An emergency stop button on an indoor robot needs a housing that stands up to a hand's blow of 100 N. The button has a 16 mm threaded neck for a 16.5 mm hole, a 20 mm collar in front and a 20 mm ring nut behind; its contacts are 20 mm square and reach, with their tabs, 34 mm behind the panel's front face, and a 3 mm lead that runs past them and a 4 mm cable that ends just below them lie 43 mm behind that face, 12 mm to either side of the button's axis. Separate caps close and hold the housing at its two open ends, each covering 2 mm of it, and ten housings are made a year.

With both ends closed by caps, the housing can be a length of box tube. That saves bending or milling a box for ten pieces a year. I take 6063-T6 tube, 40 × 50 mm with 2 mm walls, sawn to 58 mm, and cut one 16.5 mm hole in the middle of a 40 mm wide wall. Tumbling takes off the burrs.

Bare aluminium would miss the yellow background that ISO 13850 asks for behind an emergency stop's red button, so a yellow label of 38 × 50 mm goes on the front wall. It fits the wall's 40 mm width and the 54 mm that the caps leave free, and its 21 mm hole lets the 20 mm collar sit on metal. It is stuck on after degreasing, before the button goes in.

The 50 mm depth follows from what lies behind the button. The tabs end 34 mm back and the rear wall's inner face is at 48 mm, which leaves 14 mm for the soldered ends and the passing lead and cable.

For the blow I treat the front wall as a strip between the side walls, 36 mm apart, with 41.5 mm of metal beside the hole. The 100 N gives 0.9 N m and about 33 MPa, low for this alloy.

The part in FreeCAD (millimetres):

```python
"""Switch case. A length of 40 x 50 box tube; the switch sits in the +y wall."""

import FreeCAD as App
import Part
from FreeCAD import Vector

BOX_W = 40
BOX_DEEP = 50
BOX_L = 58
BOX_WALL = 2
STOP_HOLE = 16.5

outer = Part.makeBox(BOX_W, BOX_DEEP, BOX_L, Vector(-BOX_W / 2, -BOX_DEEP / 2, -BOX_L / 2))
inner = Part.makeBox(
    BOX_W - 2 * BOX_WALL,
    BOX_DEEP - 2 * BOX_WALL,
    BOX_L,
    Vector(-BOX_W / 2 + BOX_WALL, -BOX_DEEP / 2 + BOX_WALL, -BOX_L / 2),
)
case = outer.cut(inner)

# a yellow label, 38 x 50 with a 21 hole, goes on this wall
hole = Part.makeCylinder(STOP_HOLE / 2, BOX_DEEP, Vector(0, 0, 0), Vector(0, 1, 0))
case = case.cut(hole)

result = case
Part.show(result)
```
